Design the hollow shaft that joins rotor, brake and gear input in a robot joint. It runs at 3,000 rpm with 1.35 N m peak and 107 N of thrust either way. Positions are in mm from the joint's seam.

- Cable tube Ø13.8 passes through. A Ø16 × 2 seal sits in the shaft's near end, a Ø16 × 6 bush in its far end.
- Gear input: bore Ø19, 36.3 to 49.5, two M3 set screws at 39.3, circlip for Ø19 below it.
- Oil seal for Ø20: 50.5 to 54.5.
- Bearings 20 × 32 × 7: from 56.1 (takes the thrust, with a snap ring 1.2 thick) and from 76 (floating).
- Front bearing's boss: Ø38.6, up to 65.6.
- Rotor: bore Ø40, 60 to 74, bonded.
- Brake disc: slides on two flats 19 apart, 90.5 to 94.
- Encoder ring: bore Ø18.82, 95 to 97.5, bonded.

Yearly need: 1,500.

Two bearings and an oil seal run on this shaft, so it is 42CrMo4, turned, milled for the flats and ground on its journals. The Ø15 bore clears the cable tube by 0.6 mm all round.

Diameters step down from the middle, so every piece slides on from its own end: Ø19 for the gear input, Ø20.006 for seal and bearings, Ø18.8 for the encoder ring. The front bearing lies between a Ø23.4 shoulder and a snap ring groove, which take thrust both ways.

The rotor overlaps the front bearing's boss, so its drum starts only at 66.4 mm. After chamfers that leaves 6.8 mm of bond: 1,350 N mm / (π × 40 × 6.8 × 20) = 0.08 MPa. A Ø42 collar stops the rotor at 74 mm.

Flats 18.5 mm across seat the set screws. A second pair, 19 mm across, drives the brake disc and lets it float.

CAD program (FreeCAD, mm):

```python
"""Large motor shaft."""

import math
import FreeCAD as App
import Part
from FreeCAD import Vector

BOND = 0.06
BEARING_GRIP = 0.006
LEAD = 0.5
PLATE_T = 3
WAVE_HUB = 6
SPRING_H = 1
STOP_GROOVE = 0.4
BUSH_L = 6
SEAT_STEP = 0.2
RING_HUB = 2.5
TUBE_SEAL_W = 2
DISC_HUB = 2
DISC_FLOAT = 1
SPACER = 2
READER_T = 1

length = 109
hub_top = 21
tube_od = 14
cup_length = 21.3
spline_w = 7.5
carrier_top = 53.5
stack = 10
winding = 5
rotor_bore = 40
shaft = 20
bearing_od = 32
bearing_w = 7
clip_t = 1.2  # DIN 471
clip_groove = 18
seal_w = 4
standoff = 17

shaft_seat = shaft - 1.2
spline_z = hub_top + cup_length
wave_top = spline_z + spline_w - 0.3
wave_z = spline_z - WAVE_HUB
clip_z = wave_z - clip_t - 0.1
shaft_z = wave_z - clip_t - TUBE_SEAL_W - 0.5
plate_top = carrier_top + PLATE_T
seal_z = carrier_top - 3
front_z = seal_z + seal_w + 1.6
stop_z = front_z - clip_t - 0.05
snap_z = front_z + bearing_w
snap_top = snap_z + clip_t + 0.1
boss_top = snap_top + 1.2
stack_z = plate_top + 0.5 + winding
stack_top = stack_z + stack
board_z = length - 5
reader_z = board_z - SPACER - READER_T
floor = reader_z - standoff
rear_z = floor - SPRING_H - bearing_w
brake_top = reader_z - 5
shaft_top = reader_z - 3.5
disc_z = brake_top - 3.5


def chamfered(profile):
    """The corners of a half section; a third number breaks that corner."""
    corners = []
    for k, (r, z, *size) in enumerate(profile):
        for other in (profile[k - 1], profile[(k + 1) % len(profile)]) if size else ():
            share = size[0] / math.dist((r, z), other[:2])
            corners.append((r + (other[0] - r) * share, z + (other[1] - z) * share))
        if not size:
            corners.append((r, z))
    return corners


def half_section(profile):
    """The face of a round piece from its corners (radius, z)."""
    points = [Vector(r, 0, z) for r, z in chamfered(profile)]
    return Part.Face(Part.makePolygon(points + points[:1]))


def shaft_profile():
    journal = (shaft + BEARING_GRIP) / 2
    nose = shaft / 2 - 0.5
    tail = (shaft - SEAT_STEP) / 2
    bore = tube_od / 2 + 0.5
    seat = (rotor_bore - BOND) / 2
    shoulder = shaft / 2 + (bearing_od - shaft) / 7
    drum = boss_top + 0.8
    collar = stack_top + 2
    step = shaft_top - RING_HUB
    groove = [(nose, clip_z), (clip_groove / 2, clip_z), (clip_groove / 2, wave_z), (nose, wave_z)]
    stop = [(journal, stop_z), (shaft / 2 - STOP_GROOVE, stop_z),
            (shaft / 2 - STOP_GROOVE, front_z), (journal, front_z)]
    seal = [(bore, shaft_z + TUBE_SEAL_W), (bore + 0.5, shaft_z + TUBE_SEAL_W), (bore + 0.5, shaft_z, 0.2)]
    return [*seal, (nose, shaft_z, 0.3), *groove, (nose, wave_top), (journal, wave_top, 0.2), *stop,
            (journal, snap_z), (shoulder, snap_z), (shoulder, drum),
            (seat, drum, LEAD), (seat, collar), (seat + 1, collar), (seat + 1, collar + 1.5),
            (shoulder, collar + 1.5), (shoulder, rear_z), (journal, rear_z),
            (journal, floor), (tail, floor + 0.5), (tail, step), (shaft_seat / 2, step),
            (shaft_seat / 2, shaft_top, 0.3),
            (bore + 0.5, shaft_top), (bore + 0.5, shaft_top - BUSH_L), (bore, shaft_top - BUSH_L)]


def shaft_flats():
    """Across flats, from and to: for the wave generator's set screws, and for the brake disc, which floats on them."""
    return [(shaft - 1.5, shaft_z, spline_z), (shaft - 1, disc_z - DISC_HUB - DISC_FLOAT, shaft_top)]


piece = half_section(shaft_profile()).revolve(Vector(0, 0, 0), Vector(0, 0, 1), 360)
for across, low, high in shaft_flats():
    for x in (across / 2, -across / 2 - 2):
        piece = piece.cut(Part.makeBox(2, shaft, high - low, Vector(x, -shaft / 2, low)))

result = piece
Part.show(result)
```
